Job: connect a robot's forearm to its hollow roll joint. Lengths are from the rear face of the joint's bearing, forward.

- Bearing: inner ring of 80 mm bore, 0 to 16 mm. It must be clamped.
- Gear wheel: fills that bore up to 6 mm, with twelve M4 threads on a 73 mm circle.
- Shaft seal: for 90 mm, from 17 to 29 mm, fixed in the housing, whose front is at 30 mm.
- Forearm: rear face at 52 mm, with a bore of 85 mm and 4 mm depth, four 9 mm holes at ±59 mm across and ±25 mm up, and a 6 mm dowel hole 56 mm below the axis.
- Tube and cables through the middle: 64 mm across.

The forearm tilts the joint with about 190 N m at rest and an estimated 700 N m in hard braking. Drive torque peaks at 94 N m. Spatter reaches the front. 1,500 needed yearly, one per arm.

Everything here is round and shares one axis, and a seal runs on it, so the flange is turned from C45 hollow bar and then drilled.

A 79.99 mm spigot enters the bearing and ends 0.3 mm short of the wheel. The twelve M4 screws therefore clamp the inner ring between the wheel and the flange's 90 mm shoulder, not metal to metal. In hard braking the worst screw carries 4 × 700 / (12 × 0.073) = 3.2 kN. Their holes leave only 1.25 mm of wall toward the bore and toward the spigot, which is one more reason for steel.

The shoulder continues as the seal's land. In front stands a disc of 144 × 20 mm, 2 mm clear of the housing, with M8 threads right through. A pilot of 84.96 mm, 3 mm high, centres the forearm, and a dowel clocks it. The bore of 66 mm passes tube and cables; it widens to 81 mm in front for the screw heads.

The model, in CadQuery:

```python
"""Roll flange, turned about z: z points forward, y up, and the rear face of the joint's bearing is at z = 270."""

import math
import cadquery as cq

SLIP = 0.04  # a pilot is this much under its bore
SNUG = 0.01  # the spigot is this much under the bearing's bore
LEAD = 0.5  # lead-in on each standing edge
BARREL_D = 144
R_BEARING_D, R_BEARING_B = 80, 16
R_BEARING_X, R_FRONT_SEAL_D = 270, 90
R_WAY = 66
R_WHEEL_END = R_BEARING_X + 6
TUBE_X = 322
TUBE_DOWEL = (0, -56)

start = R_WHEEL_END + 0.3
shoulder = R_BEARING_X + R_BEARING_B
back = 302
seat = 316
end = TUBE_X + 3

spigot_r = (R_BEARING_D - SNUG) / 2
seal_r = R_FRONT_SEAL_D / 2
barrel_r = BARREL_D / 2
pilot_r = (85 - SLIP) / 2
way_r = R_WAY / 2
recess_r = 81 / 2

# The outside and the bore as (radius, z)
outside = [
    (spigot_r - LEAD, start),
    (spigot_r, start + LEAD),
    (spigot_r, shoulder),
    (seal_r - LEAD, shoulder),
    (seal_r, shoulder + LEAD),
    (seal_r, back),
    (barrel_r - LEAD, back),
    (barrel_r, back + LEAD),
    (barrel_r, TUBE_X - LEAD),
    (barrel_r - LEAD, TUBE_X),
    (pilot_r, TUBE_X),
    (pilot_r, end - LEAD),
    (pilot_r - LEAD, end),
]
inside = [
    (way_r + LEAD, start),
    (way_r, start + LEAD),
    (way_r, seat - LEAD),
    (way_r + LEAD, seat),
    (recess_r, seat),
    (recess_r, end - LEAD),
    (recess_r + LEAD, end),
]
body = (
    cq.Workplane("XZ")
    .polyline(outside + inside[::-1])
    .close()
    .revolve(360, (0, 0, 0), (0, 1, 0))
)

# wheel screws
wheel_screws = (
    cq.Workplane("XY", origin=(0, 0, seat))
    .polarArray(73 / 2, 0, 360, 12)
    .circle(4.5 / 2)
    .extrude(-41)
)

# forearm screws
forearm_screws = (
    cq.Workplane("XY", origin=(0, 0, TUBE_X))
    .rarray(2 * 59, 2 * 25, 2, 2)
    .circle(8 / 2)
    .extrude(-23)
)

# dowel: reamed 8 deep, in a drilled hole 1 deeper
dowel_r, core = 6 / 2, 6 / 2 - 0.1
dowel = (
    cq.Workplane("XZ", origin=(*TUBE_DOWEL, TUBE_X))
    .polyline([
        (0, -9 - core * math.tan(math.radians(20))),
        (core, -9),
        (core, -8),
        (dowel_r, -8),
        (dowel_r, 0.2),
        (0, 0.2),
    ])
    .close()
    .revolve(360, (0, 0, 0), (0, 1, 0))
)

result = body.cut(wheel_screws).cut(forearm_screws).cut(dowel)
```
